The encoder at the back of a 40 mm square servo motor needs a dust-tight cover that also carries a plastic cable tower on top, 19 mm above the axis. Measured from the rear plate's face, with x right and z up seen from the front, the plate has a ring of 33.6 mm, 1.5 high, with a 34 x 1 mm O-ring round it, M2 threads at (16.8, -11.2) and its quarter turns, and two M3 heads 1 mm proud at (16.3, 16.3) and (-16.3, -16.3); inside, a 32 mm board ends at 15.4 and its connector at 18.3. The tower's hollow foot is 14.2 x 19 mm about y 11, merged with 18.4 x 10.6 mm about (-1.4, 11.2), turned by 30°, and seven wires side by side, 7 mm wide, rise into it at y 15.6; 50,000 a year.

A closed cup with this much detail is injection-moulded, in black PBT-GF30. It is 38 mm square and 22 long, with a 2 mm end wall that leaves 4.6 mm behind the board.

The 33.8 mm bore centres on the plate's ring. A rebate at its mouth, 0.8 deep, squeezes the 1 mm O-ring by 0.2. Four long holes in the side walls take M2 screws from behind. Notches clear the two M3 heads, and pockets in the back thin the thick corners.

The sides lean by 0.6° for the core and cavity, but the top stays level for the tower, and a slide forms it. A kerb follows the outline of the tower's hollow. Its upper half has 0.1 mm of play and guides the tower; its lowest 1 mm is 0.25 oversize and melts in ultrasonic welding, which seals the joint all round. A hatch of 10 x 6 mm lets the harness through.

The part in build123d (millimetres):

```python
"""Encoder cover. Y runs backward along the motor's axis from its front mounting face, so the rear plate's face lies at y = 49."""

import math
from build123d import *

draft = 0.6
plate_back_y = 49
notch = 13.2
notch_r = 3
seal_groove_depth = 0.8
cover, cover_r, cover_ear_r, cover_end_y = 38, 3.4, 1.6, 71
notch_end_y, deep_notch_z, small_notch_z = 59.5, 12.6, 15.3
cover_screw_at, scallop_r, scallop_depth = (16.8, -11.2), 3.2, 0.7
cover_bore, cover_wall, rebate_d = 33.8, 2, 36.4
coring_at, coring_d, coring_depth = (13.8, -15.2), 4.4, 9.5  # pockets in the back
hatch_w, hatch_l, hatch_y = 10, 6, 64.6  # way for the harness
kerb_h, kerb_t, kerb_play, weld_h, weld_shear = 2, 1.3, 0.1, 1, 0.25  # shear joint: the kerb's top guides the tower, its foot is oversize and melts
ridge_w = 17.2
tower_wall = 1.5
tower_at = (-1.4, 60.2)
tower_turn = 30
tower_w = 21.4
tower_l = 13.6
tower_r = 2.4
BACK = (0, 1, 0)


def across(y):
    """The plane across the axis at y. It faces the front, with X to the right and Z up."""
    return Plane.XZ.offset(-y)


def from_behind(y):
    """The plane across the axis at y, facing the back."""
    return Plane((0, y, 0), x_dir=(-1, 0, 0), z_dir=BACK)


def quarters(x, z):
    return [(x, z), (-z, x), (-x, -z), (z, -x)]


def slope(length, angle):
    return length * math.tan(math.radians(angle))


def outline(points, plane=Plane.XY):
    with BuildSketch(plane) as sketch:
        Polygon(*points, align=None)
    return sketch.sketch


def lathe_section(points):
    """Half a section from (diameter, y) points, to be revolved about Y."""
    return outline([(d / 2, y) for d, y in points])


cover_screws = quarters(*cover_screw_at)
cover_l, ridge_mid_y = cover_end_y - plate_back_y, (cover_end_y + plate_back_y) / 2
ridge_room, ridge_room_r = (ridge_w - 2 * tower_wall, cover_l - 2 * tower_wall), 0.6
stem_room, stem_room_r = (tower_w - 2 * tower_wall, tower_l - 2 * tower_wall), tower_r - tower_wall + 0.2
tower_place = Pos(*tower_at) * Rot(0, 0, tower_turn)


def cover_notches():
    """Deep notches over the rear plate's two M3 heads, shallow ones in the other two corners."""
    with BuildPart() as notches:
        for side in (1, -1):
            with BuildSketch(across(notch_end_y)), Locations((side * (notch + 5), side * (deep_notch_z + 5))):
                RectangleRounded(10, 10, notch_r)
            extrude(amount=notch_end_y - plate_back_y + 1, taper=-draft)
            with BuildSketch(across(notch_end_y)), Locations((side * (notch + 5), -side * (small_notch_z + 5))):
                RectangleRounded(10, 10, 1)
            extrude(amount=notch_end_y - plate_back_y + 1, taper=-draft)
    return notches.part


def cover_room():
    """The bore, with a rebate at its mouth for the O-ring."""
    end_d, end_y = cover_bore - 2 * slope(cover_l, draft), cover_end_y - cover_wall
    with BuildPart() as room:
        revolve(lathe_section([(0, plate_back_y), (rebate_d, plate_back_y), (rebate_d, plate_back_y + seal_groove_depth), (cover_bore, plate_back_y + seal_groove_depth),
                               (end_d, end_y), (0, end_y)]), Axis.Y)
        fillet(room.faces().sort_by(Axis.Y)[-1].edges(), 1)
    return room.part


def tower_mouth(margin):
    """The hollow of ridge and tower at their foot, with a margin all round."""
    with BuildSketch() as sketch:
        with Locations((0, ridge_mid_y)):
            RectangleRounded(*(size + 2 * margin for size in ridge_room), max(ridge_room_r + margin, 0.3))
        with Locations(tower_place):
            RectangleRounded(*(size + 2 * margin for size in stem_room), max(stem_room_r + margin, 0.3))
    return sketch.sketch


lean = slope(cover_l, draft)
with BuildPart() as cup:
    for y, less in ((plate_back_y, 0), (cover_end_y, lean)):
        with BuildSketch(across(y)) as section:
            with Locations((0, less / 2)):  # the top stays level for the tower
                Rectangle(cover - 2 * less, cover - less)
            corners = section.vertices()
            fillet(corners.filter_by(lambda v: v.X * v.Y > 0), cover_r)
            fillet(corners.filter_by(lambda v: v.X * v.Y < 0), cover_ear_r)
    loft()
    fillet(cup.faces().sort_by(Axis.Y)[-1].edges(), 0.4)
    add([cover_notches(), cover_room()], mode=Mode.SUBTRACT)
    with BuildSketch(across(cover_end_y)), Locations(*quarters(*coring_at)):
        Circle(coring_d / 2)
    extrude(amount=coring_depth, taper=1, mode=Mode.SUBTRACT)
    with Locations(across(cover_end_y)), Locations(*cover_screws):
        Hole(scallop_r, scallop_depth)
    for plane in (across(ridge_mid_y), from_behind(ridge_mid_y)):  # two core pins meet in each screw hole
        for x, z in cover_screws:
            with BuildSketch(plane.shift_origin((x, ridge_mid_y, z))):
                Circle(2.2 / 2)
            extrude(amount=cover_l / 2, taper=-draft, mode=Mode.SUBTRACT)
    for margin, height in ((weld_shear, weld_h), (-kerb_play, kerb_h)):
        with BuildSketch(Plane.XY.offset(cover / 2)):
            add(tower_mouth(margin))
            add(tower_mouth(-kerb_t), mode=Mode.SUBTRACT)
        extrude(amount=height)
    with BuildSketch(Plane.XY.offset(cover / 2)), Locations((0, hatch_y)):
        RectangleRounded(hatch_w, hatch_l, 1.5)
    extrude(amount=-4, taper=1, mode=Mode.SUBTRACT)

result = cup.part
```
